- Ties the two halves of a reducer's output carrier together, sets their distance, and takes the drive from two orbiting discs.
- Datum z = 0: the floor of a 12.5 mm H6 hole, 26 deep, in the lower half. An M6 screw comes up through that floor by 12 mm, in a 6.6 mm hole.
- The upper half has a 13 mm H6 bore from z = 60.2 to 92.1. The pin enters from above, must stay there for good, and stops on the face at 92.1. Round its axis there is 9 mm of room, and 7 mm of height.
- In between, two loose rollers of 13 mm bore turn on it.
- Load: 3.3 kN sideways, from one disc and then the other, at every turn of the eccentric shaft.
- The lower half must come off for service.
- 18,000 a year.

At 18,000 a year, a headed blank beats turning away bar to leave a 15 mm head. The steel is 16MnCr5: the rollers need a hard skin, and the bending needs a tough core.

Three diameters share the work, growing toward the head so that the first two pass the upper bore freely. The foot, 12.505 mm, fits the lower hole like a dowel and comes out again. The middle, 12.972, gives the rollers 0.028 of clearance. The top, 13.03, is a press fit.

Length under the head is 92.1 mm; head and foot are ground to it, since it spaces the carrier. The head is 5.5 mm high and stays within the room.

The M6 thread is 14 deep, and its drilling ends below 18 mm. So the foot is solid where it leaves its hole at 26 mm and bends hardest. The thread is masked during carburising, to keep it from turning brittle.

CAD program (OpenSCAD, mm):

```openscad
// Carrier pin.

$fn = 96;
eps = 0.01;

// chamfers: broken edge, outer edge, lead-in
BREAK = 0.3;
EDGE = 0.5;
LEAD = 1;
DRILL_POINT = 140;
TAP_DRILL = 5;
HOUSING_H = 88;
PLATE_T = 12;
PIN_FIT = 0.03;
DISC_T = 16;
DISC_GAP = 2;
DISC_FLOAT = 0.1;
PIN_HEAD_D = 15;
PIN_HEAD_H = 5.5;
PIN_D = 13;
PIN_FOOT_D = 12.5;
PIN_FOOT_H = 26;  // a foot bends with 155 MPa at the rated torque
FOOT_FIT = 0.005;  // k5 in H6, a transition fit
ROLLER_CLEARANCE = 0.028;
TIE_D = 6;
TIE_THREAD_H = 14;
TIE_DRILL_H = 17;
FLANGE_PROUD = 12;  // the Z_ levels below count from the carrier's output face; the pin's own z = 0 lies at Z_PIN
FLOOR_DEPTH = 7;
Z_HOUSING = FLANGE_PROUD + PLATE_T;
Z_INPUT_PLATE = Z_HOUSING + HOUSING_H;
Z_FACE = Z_INPUT_PLATE + PLATE_T;
Z_MID = Z_HOUSING + HOUSING_H / 2;
Z_DISC_LOW = Z_MID - DISC_GAP / 2 - DISC_T;
Z_DISC_HIGH = Z_MID + DISC_GAP / 2;
Z_FLANGE_TOP = Z_DISC_LOW - DISC_FLOAT;
Z_GEAR_PLATE = Z_DISC_HIGH + DISC_T + DISC_FLOAT;
Z_PIN = Z_FLANGE_TOP - PIN_FOOT_H;
Z_FLOOR = Z_FACE - FLOOR_DEPTH;

function point_height(diameter, angle = DRILL_POINT) = diameter / 2 / tan(angle / 2);

// A hole below z = 0 with a chamfered mouth. Its core goes on to core_depth and ends in a drill point.
module hole(diameter, depth, edge, core, core_depth) {
    rotate_extrude()
        polygon([
            [0, eps],
            [diameter / 2 + edge, eps],
            [diameter / 2 + edge, 0],
            [diameter / 2, -edge],
            [diameter / 2, -depth],
            [core / 2, -depth],
            [core / 2, -core_depth],
            [0, -core_depth - point_height(core)],
        ]);
}

PIN_NECK = Z_FLOOR - Z_PIN;
PIN_SEAT = Z_GEAR_PLATE - Z_PIN;
PIN_FOOT_R = (PIN_FOOT_D + FOOT_FIT) / 2;
PIN_JOURNAL_R = (PIN_D - ROLLER_CLEARANCE) / 2;
PIN_SEAT_R = (PIN_D + PIN_FIT) / 2;

module carrier_pin_section() {
    polygon([
        [0, 0],
        [PIN_FOOT_R - LEAD, 0],
        [PIN_FOOT_R, LEAD],
        [PIN_FOOT_R, PIN_FOOT_H],
        [PIN_JOURNAL_R, PIN_FOOT_H + LEAD],
        [PIN_JOURNAL_R, PIN_SEAT],
        [PIN_SEAT_R, PIN_SEAT + LEAD],
        // fillet under the head
        for (a = [180:-15:90])
            [PIN_SEAT_R + BREAK + BREAK * cos(a), PIN_NECK - BREAK + BREAK * sin(a)],
        [PIN_HEAD_D / 2, PIN_NECK],
        [PIN_HEAD_D / 2, PIN_NECK + PIN_HEAD_H - EDGE],
        [PIN_HEAD_D / 2 - EDGE, PIN_NECK + PIN_HEAD_H],
        [0, PIN_NECK + PIN_HEAD_H],
    ]);
}

difference() {
    rotate_extrude()
        carrier_pin_section();
    rotate([180, 0, 0])
        hole(TIE_D, TIE_THREAD_H, BREAK, TAP_DRILL, TIE_DRILL_H);
}
```
